This part carries a toy robot's whole drive inside its torso. From the crank's axis (x sideways, z up, mm) it locates a 130 motor, 20 across and 15 over flats, at (0, -25); 2 mm gear pins at (11.87, -22.91), (9.36, -11.12) and (12.64, 0.47); and the crank's 6 mm journal. In front, legs 10 deep swing about (±28, -19) beside links at (±35.5, -19), a slider 30.8 wide moves 4 up and down, and a plate can steady post tips; behind, 4.7 mm torso posts stand at (±33.8, -25), (±30, -11.8) and (±27, 8.6). A gear cover, also behind, steadies the rear ends of pins and crank; it takes screws at (-16.6, -25.5) and (22.2, -11) and dowels at (-12.8, -7.5) and (-3, -31.6). A child's pull puts 2.2 N·m on a hip, fore and aft, or outward until the leg's heel lands at z = -15.4 near the middle with 100 N; 100,000 are needed a year.

So many axes must keep their distances that one moulding should hold them all. ABS shrinks little and evenly, and takes press fits and tapping screws.

- A plate of 1.6 mm carries everything. Legs, slider and motor lie in front, gears behind.
- The motor sits in a sleeve whose flat roof, 2 mm thick, is at z = -15.4. It doubles as the legs' outward stop.
- The hips are 5 mm posts, long enough to reach through the legs into the front plate, so they are held at both ends.
- A fore-and-aft pull becomes a couple on the torso posts under and over the hip: 2,160 / 13.2 = about 160 N each. Sockets 4 mm high take these posts, and ribs tie them to the hip.
- The gear pins press into blind 1.97 mm seats in raised bosses, which also take the gears' thrust.
- Two ribs guide the slider with about 0.15 mm a side, and the journal runs in a 6.12 mm bore.

The part in CadQuery (millimetres):

```python
"""Gear frame. The origin lies on the floor under the robot, with the crank's axis at z = 95; front is -y, and left is the robot's own, at +x."""

from math import acos, atan2, cos, degrees, dist, radians, sin, tan
import cadquery as cq

WALL, RIB = 1.4, 1.2
PIN_DRAFT = 0.6
PLAY = 0.2
LEAD = 0.4
PILOT_D = 1.8
CLEAR_D = 2.5
BOSS_D = 5.0
WELL_D = 7.4
SPIGOT = 1.0
HIP_X, HIP_Z, LEG_Y, LEG_DEPTH = 28, 76, -4, 10
LINK_SPACING = 7.5
HIP_POST_D = 5
LINK_POST_D = 3.6
MOTOR_Z = 70
CRANK_Z = 95
MOTOR_D = 20
MOTOR_FLATS = 15
MOTOR_NOSE_D = 6
MOTOR_SLEEVE_R, MOTOR_SLEEVE_Z = 11.5, (61.1, 79.6)  # its roof is the legs' outward stop
FRAME_Y = (1.8, 3.4)
MODULE = 0.6
MESH_PLAY = 0.05
STAGES = [(8, 32), (10, 30), (10, 30), (10, 32)]
GEAR_BEARINGS = (10, 102)  # directions from the motor to the first gear, and on to the second
GEAR_Y = (4, 6.5, 9)
GEAR_FLOAT = 0.15
GEAR_PIN_Y = (0.3, 2.5, 5)
GEAR_PIN_SEAT = 1.97
JOURNAL_BORE = 6.12
SLIDER_Y = (-0.9, 1.5)
SLIDER_HALF = 15.4
RAIL_Z = (75, 109)
FRAME_OUTLINE = [(17, 110.5), (30, 106.5), (29, 96), (29.8, 91), (38.3, 80.5), (38.3, 67), (31, 65.6), (18.5, 60.2)]
COVER_SCREWS, COVER_DOWELS, DOWEL_D, DOWEL_LENGTH = [(-16.6, 69.5), (22.2, 84)], [(-12.8, 87.5), (-3, 63.4)], 2.2, 4
FRAME_SCREWS, KEEPER_POST, FRAME_RIB = [(33.8, 70), (30, 83.2), (27, 103.6)], (18.3, 104.5), 4  # the first two stand under and over a hip
KEEPER_Y = LEG_Y - LEG_DEPTH / 2 - PLAY
PIN_LEAN = tan(radians(PIN_DRAFT))


def both_sides(half):
    """A whole outline from its left half."""
    return [*half, *((-x, z) for x, z in reversed(half))]


def pairs(*places):
    return [(side * x, z) for x, z in places for side in (1, -1)]


def spots(feature, *places):
    """Copies of a feature that runs fore and aft, at places (x, z)."""
    return feature.newObject([feature.val().moved(cq.Location((x, 0, z))) for x, z in places])


def chamfer_tip(body, tip, lead):
    return body.faces(cq.selectors.NearestToPointSelector((0, tip, 0))).edges().chamfer(lead)


def cone(r1, r2, start, end):
    """A cone along Y, from radius r1 at start to r2 at end."""
    return cq.Workplane(obj=cq.Solid.makeCone(r1, r2, abs(end - start), cq.Vector(0, start, 0), cq.Vector(0, end - start, 0)))


def post(d, tip, root, lead=0.0):
    """A drafted post or core pin along Y: d across at its tip, wider toward its root; lead chamfers the tip."""
    body = cone(d / 2, d / 2 + abs(root - tip) * PIN_LEAN, tip, root)
    return chamfer_tip(body, tip, lead) if lead else body


def lead_in(d, mouth, bottom, size):
    """The chamfer at the mouth of a bore that runs from there toward `bottom`."""
    end = mouth + (size + 0.1) * (1 if bottom > mouth else -1)
    return cone(d / 2 + size, d / 2 - 0.1, mouth, end)


def pilot(mouth, bottom, d=PILOT_D):
    """The cored hole that a tapping screw cuts its thread in."""
    return post(d - abs(bottom - mouth) * PIN_LEAN, bottom, mouth)


def pin(d, start, end):
    """A plain round peg or hole along Y."""
    return cq.Workplane("XZ", origin=(0, end, 0)).circle(d / 2).extrude(end - start)


def blade(wide, high, tip, root, lead=0.0):
    """A drafted rib or slot along Y: wide (x) by high (z) at its tip, larger toward its root; lead chamfers the tip."""
    grow = 2 * abs(root - tip) * PIN_LEAN
    body = (
        cq.Workplane("XZ", origin=(0, tip, 0))
        .rect(wide, high)
        .workplane(offset=tip - root)
        .rect(wide + grow, high + grow)
        .loft(ruled=True)
    )
    return chamfer_tip(body, tip, lead) if lead else body


def web(start, end, tip, root, thick):
    """A rib along Y that stands between two places (x, z)."""
    (x0, z0), (x1, z1) = start, end
    return (
        blade(dist(start, end), thick, tip, root)
        .rotate((0, 0, 0), (0, 1, 0), -degrees(atan2(z1 - z0, x1 - x0)))
        .translate(((x0 + x1) / 2, 0, (z0 + z1) / 2))
    )


def mesh_distance(stage):
    return MODULE * sum(STAGES[stage]) / 2 + MESH_PLAY


def shaft_places():
    """(x, z) of the motor, the three gear pins and the crank."""
    places, crank = [(0, MOTOR_Z)], (0, CRANK_Z)
    step = lambda start, stage, angle: (start[0] + mesh_distance(stage) * cos(angle), start[1] + mesh_distance(stage) * sin(angle))
    for stage, bearing in enumerate(GEAR_BEARINGS):
        places.append(step(places[-1], stage, radians(bearing)))
    span = dist(places[2], crank)
    swing = acos((span ** 2 + mesh_distance(2) ** 2 - mesh_distance(3) ** 2) / (2 * span * mesh_distance(2)))
    return [*places, step(places[2], 2, atan2(crank[1] - places[2][1], crank[0] - places[2][0]) - swing), crank]


SHAFTS = shaft_places()


def motor_core(grow, tip, root):
    """The drafted room for the motor, a round with two flats."""
    core = post(MOTOR_D + 2 * grow, tip, root).intersect(blade(2 * MOTOR_D, MOTOR_FLATS + 2 * grow, tip, root))
    return core.translate((0, 0, MOTOR_Z))


def motor_sleeve(tip, root, lead):
    """The drafted outside of the motor's sleeve; it has its nominal size at the legs' middle."""
    low, high = MOTOR_SLEEVE_Z
    grow = (tip - LEG_Y) * PIN_LEAN
    drum = spots(post(2 * (MOTOR_SLEEVE_R + grow), tip, root, lead), (0, MOTOR_Z))
    slab = spots(blade(2 * MOTOR_D, high - low + 2 * grow, tip, root, lead), (0, (low + high) / 2))
    return drum.intersect(slab)


def make_gear_frame():
    """Front half of the gearbox; it carries the motor, the slider's rails and the hips."""
    front, rear = FRAME_Y
    hip, under, over = (HIP_X, HIP_Z), *FRAME_SCREWS[:2]
    link = (HIP_X + LINK_SPACING, HIP_Z)

    # sleeve round the motor; the retaining plate holds its mouth
    frame = (
        motor_sleeve(KEEPER_Y - WALL, front, 0.3)
        .union(spots(post(4.2, SLIDER_Y[0], front), SHAFTS[1]))
        .cut(motor_core(0.08, front, KEEPER_Y - 2 * WALL))
    )

    plate = (
        cq.Workplane("XZ", origin=(0, rear, 0))
        .polyline(both_sides(FRAME_OUTLINE))
        .close()
        .extrude(rear - front)
        .edges("|Y")
        .fillet(2)
    )
    rail = blade(RIB - 0.05, RAIL_Z[1] - RAIL_Z[0], SLIDER_Y[0] - 0.3, front, lead=0.3)
    frame = (
        frame.union(plate)
        .union(spots(rail, *pairs((SLIDER_HALF + 0.15 + RIB / 2, sum(RAIL_Z) / 2))))
        .union(spots(post(HIP_POST_D, KEEPER_Y - SPIGOT, front, lead=LEAD), *pairs(hip)))
        .union(spots(pin(7.6, LEG_Y + LEG_DEPTH / 2 + PLAY, front), *pairs(hip)))
        .union(spots(post(BOSS_D, KEEPER_Y, front), *pairs(KEEPER_POST)))
        .union(spots(post(LINK_POST_D - 0.1, KEEPER_Y - WALL - LEAD, front, lead=2 * LEAD), *pairs(link)))
        .union(spots(post(LINK_POST_D + 1.4, LEG_Y + LEG_DEPTH / 2 + PLAY, front), *pairs(link)))
    )

    # sockets for the torso's posts, and ribs from them to the hip
    frame = frame.union(spots(post(WELL_D - 0.2, rear + FRAME_RIB, rear), *pairs(under, over)))
    for socket in (under, over):
        for start, end in zip(pairs(socket), pairs(hip)):
            frame = frame.union(web(start, end, rear + FRAME_RIB - PLAY, rear, WALL))
    frame = (
        frame.union(spots(post(3, rear + FRAME_RIB, rear), *pairs(hip)))
        .cut(spots(post(BOSS_D - 0.1, rear, rear + FRAME_RIB), *pairs(under, over)))
        .cut(spots(lead_in(BOSS_D, rear + FRAME_RIB, rear, size=0.3), *pairs(under, over)))
        .union(spots(post(DOWEL_D, rear + DOWEL_LENGTH, rear, lead=LEAD), *COVER_DOWELS))
    )

    for k, (last, (x, z)) in enumerate(zip(SHAFTS, SHAFTS[1:4])):  # each gear's thrust boss stands aside from the wheel before it
        aside = 0.65 / mesh_distance(k)
        boss_place = (x + (x - last[0]) * aside, z + (z - last[1]) * aside)
        frame = frame.union(spots(post(4.6, GEAR_Y[k] - GEAR_FLOAT, rear), boss_place))
        frame = frame.cut(spots(pin(GEAR_PIN_SEAT, GEAR_PIN_Y[k], GEAR_Y[k]), (x, z)))

    for place, bore in ((SHAFTS[0], MOTOR_NOSE_D + 0.1), (SHAFTS[4], JOURNAL_BORE)):
        frame = frame.cut(spots(pin(bore, front, rear), place))
        frame = frame.cut(spots(lead_in(bore, front, rear, size=0.3), place))

    return (
        frame.cut(spots(pin(CLEAR_D, front, rear), *COVER_SCREWS, *pairs(*FRAME_SCREWS)))
        .cut(spots(pilot(KEEPER_Y - SPIGOT, front - 1), *pairs(hip)))
        .cut(spots(pilot(KEEPER_Y, rear - 1), *pairs(KEEPER_POST)))
    )


result = make_gear_frame()
```
